- Gives the vacuum line of a plasma cleaner its clamped joints: one on the chamber's rear wall and one at each end of the pump pipe.
- Joint end: KF25 to ISO 2861, that is 40 across, a recess of 26.2 x 2.5 for the centring ring, a rim of 3 and a 15 degree back for the clamp. The clamp reaches 6 behind the joint's face.
- Chamber: 316L wall with a seat 28.1 across and 4 deep round a 24 bore. The joint's face must stand 30 from the wall.
- Pipe: 316L tube, 28 outside and 24 inside, cut square.
- Atmosphere outside, under 30 Pa inside; the pump draws 8 m3/h. No oil, grease or zinc.
- Three per machine, so 600 a year.

One turned piece in 316L serves all three places, because its plain end is the same 28 x 24 tube as the pump pipe. It drops into the chamber's seat or butts against the pipe, and is TIG welded there.

- **Bore:** 24 behind the recess, so it meets the seat and the pipe without a step.
- **Length:** 34. In the 4 deep seat the joint's face then stands 30 from the wall, which leaves 24 behind the clamp for fingers and the welding torch. It also keeps the weld's heat well away from the sealing face.
- **Flange:** the standard's 40 rim, 15 degree back and 26.2 recess, turned in one piece with the tube, so there is no further seam to leak.
- **Wall:** 2. The atmosphere loads it with only 0.101 x 14 / 2 = 0.7 MPa; the thickness is there to match the pipe and to weld well.

The part in FreeCAD (millimetres):

```python
"""Pump stub."""

import math
import FreeCAD as App
import Part
from FreeCAD import Vector

KF25 = (40, 26.2, 28, 24)
KF_RIM = 3
KF_RECESS = 2.5
KF_TAPER = 15
SOCKET = 4
STUB_L = 30


def turned(*profile):
    """A profile of (radius, z) revolved about z."""
    points = [Vector(r, 0, z) for r, z in profile]
    outline = Part.Face(Part.makePolygon(points + points[:1]))
    return outline.revolve(Vector(0, 0, 0), Vector(0, 0, 1), 360)


size = KF25
length = STUB_L + SOCKET

flange, recess, tube, bore = (d / 2 for d in size)
back = KF_RIM + (flange - tube) * math.tan(math.radians(KF_TAPER))
end = turned((bore, KF_RECESS), (recess, KF_RECESS), (recess, 0), (flange, 0), (flange, KF_RIM), (tube, back), (tube, length), (bore, length))

result = end
Part.show(result)
```
